All the energy of a small walking toy comes from this spring, wound by a child's fingers.
- It lies in a fixed round barrel, Ø24.3 mm and 8.8 mm deep.
- At the centre a Ø8.2 mm hub turns to wind it. The hub has a slot in its side that starts 2 mm from the axis, for the inner end.
- Outside, a fixed Ø2 mm post stands 13.1 mm from the axis, for the outer end. It is centred on one edge of a 2.2 mm gap in the barrel's wall, so 1.2 mm stays open beside it.
- The toy walks while the torque is above 60 N mm. It needs at least 3 turns of the hub above that.
- The torque must not pass 135 N mm.
- Both ends must stay hooked when it is run down.
- 100,000 a year.

Three useful turns between 60 and 135 N mm allow at most 25 N mm a turn, and some margin is wise. Hardened spring-steel strip, 8.5 × 0.25 mm and 1,000 mm long, gives 2π × 205,000 × 8.5 × 0.25³ / (12 × 1,000) = 14.3 N mm a turn.

The strip is coiled with fewer turns than it has in the barrel. Run down, it is still 2.6 turns tight and holds 37 N mm, so little winding is wasted. I expect it to go tight after 5.8 turns, at 120 N mm. That leaves 4.2 turns above 60.

Bending stress at the top is 6 × 120 / (8.5 × 0.25²) = 1,355 MPa, which calls for hard strip. Such strip would crack at tight bends, so both ends are annealed first. The inner end turns 90° into a short tang for the hub's slot. The outer end wraps half round the post, and the gap's other side keeps it there.

The model, in build123d:

```python
"""Mainspring."""

import math
from build123d import *

spring_t = 0.25
spring_w = 8.5
spring_r = 4.25
spring_steps = [pitch / 2 for pitch in [1, 0.9, 2.9, 3] + 29 * [0.26]]  # growth of the radius at each half turn
spring_bend_r, spring_tang, spring_hook_r, spring_hook = 1.2, 0.9, 1.15, 3


def polar(centre, radius, angle):
    return centre[0] + radius * math.cos(math.radians(angle)), centre[1] + radius * math.sin(math.radians(angle))


spring_start = (spring_r - spring_bend_r - spring_tang, -spring_bend_r)
spring_end_y = spring_r + sum(spring_steps)


def bent_strip(plane, start, heading, moves, t):
    """The section of a strip of thickness t along its middle line: a move is a length, or (angle, radius)."""
    at, sides = start, ([], [])
    for move in moves:
        if isinstance(move, tuple):
            turn, radius = move
            way = math.copysign(90, turn)
            centre = polar(at, radius, heading + way)
            for side, edges in zip((1, -1), sides):
                edges.append(Edge.make_three_point_arc(*[polar(centre, radius - side * way / 90 * t / 2, heading - way + turn * f) for f in (0, 0.5, 1)]))
            at, heading = polar(centre, radius, heading - way + turn), heading + turn
        else:
            for side, edges in zip((1, -1), sides):
                edges.append(Edge.make_line(*[polar(p, side * t / 2, heading + 90) for p in (at, polar(at, move, heading))]))
            at = polar(at, move, heading)
    ends = [Edge.make_line(sides[0][k] @ -k, sides[1][k] @ -k) for k in (0, -1)]
    return plane * Face(Wire(sides[0] + sides[1] + ends))


def spring_moves():
    """The mainspring from its inner tang to its outer hook."""
    coils = [(180, spring_r + sum(spring_steps[:k])) for k in range(len(spring_steps))]
    return [spring_tang, (90, spring_bend_r), *coils, (90, spring_end_y), (-180, spring_hook_r), spring_hook]


with BuildPart() as spring:
    extrude(bent_strip(Plane.XY, spring_start, 0, spring_moves(), spring_t), spring_w, dir=(0, 0, 1))

result = spring.part
```
